Job: join a hydraulic ram to its lugs, at either end, on a table that tips stone slabs.

Interfaces, along the pin from the outer face of the first lug:
1. lug, 0 to 20, reamed 35
2. ram eye, 40 wide, bronze-bushed, 35 bore, in the 42 gap
3. lug, 62 to 82, reamed 35
4. large washer, 21 x 60 x 4, 82 to 86, then a self-locking M20 nut

The ram pushes or pulls with up to 80 kN. The eye turns slowly by up to about 92 degrees, several times an hour. Water and slurry reach the joint, so the bush must be greased without taking anything apart. The pin goes in from one side and must come out again for a change of ram. 240 a year.

Bending matters more than shear here. Each half of the 80 kN acts about 21 mm apart between lug and eye, so the middle sees 40,000 × 21 = 840 N·m, or roughly 200 MPa in a solid 34.9 mm shank. The 3 mm cross hole lies right there: if it faces the pull, the net section sees about 236 MPa, and the hole's rim up to three times the 200, or 600 MPa. Shear is 43 MPa, with the grease hole taken off. 42CrMo4 bar, as sold at 30 HRC, yields at 650 MPa or more, so it carries a single full load without heat treatment after turning. But the load comes back several times an hour, as push and as pull, and a machined surface in this steel endures only about 300 MPa either way. With the hole facing the pull, the pin can crack from the rim in time, so as drawn it is not safe for long service. The cross hole must go: order the rams with a grease nipple in each eye and leave the pin solid, which endures its 200 MPa either way.

The shank is 0.1 mm under the 35 mm holes, so it slides in by hand. A head of 45 × 8 mm stops it on one side; an M20 thread, 26 long behind a relief groove, takes washer and nut on the other. The washer is 60 across, as a common M20 one would barely span the 35 mm hole. The shank ends 1.5 mm inside the lug's face, so the nut is run up only snug: pulled hard, it would draw the lugs in on the eye.

Grease enters at the head through an M6 nipple thread. A 5 mm hole runs down the axis to just past the middle, where a 3 mm cross hole opens on both sides inside the bush. The zinc coat is masked where it would spoil a fit.

The part in CadQuery (millimetres):

```python
"""Ram pin."""

import cadquery as cq

PITCH = 2.5  # M20
NIPPLE, NIPPLE_TAPPED, GREASE_WAY = 6, 8, 5  # DIN 71412, and the drilling behind it
THICK = 20
RAM_PIN = 35
RAM_EYE_W = 40
RAM_GRIP = RAM_EYE_W + 2 + 2 * THICK
PIN_FEED = 3


def make_headed_pin(d, grip):
    """A pin whose M20 end takes washer and nut."""
    edge = 1
    head, shank, thread = (round(d) + 10) / 2, d / 2, 20 / 2
    relief = thread - 1.5 * PITCH / 2
    shoulder = grip - 1.5
    thread_start = shoulder + 2 * PITCH
    end = thread_start + 26
    return (
        cq.Workplane("XZ")
        .polyline([
            (0, -8),
            (head - edge, -8),
            (head, -8 + edge),
            (head, -edge),
            (head - edge, 0),
            (shank, 0),
            (shank, shoulder - edge),
            (shank - edge, shoulder),
            (relief, shoulder),
            (relief, thread_start),
            (thread - edge, thread_start),
            (thread, thread_start + edge),
            (thread, end - edge),
            (thread - edge, end),
            (0, end),
        ])
        .close()
        .revolve(360, (0, 0), (0, 1))
    )


d = RAM_PIN
grip = RAM_GRIP

pin = (
    make_headed_pin(d - 0.1, grip)
    .faces("<Z")
    .workplane(origin=(0, 0, -8))
    .cboreHole(GREASE_WAY, NIPPLE, NIPPLE_TAPPED, depth=grip / 2 + 12)
)
cross_hole = (
    cq.Workplane("XZ", origin=(0, 0, grip / 2))
    .circle(PIN_FEED / 2)
    .extrude(d, both=True)
)

result = pin.cut(cross_hole)
```
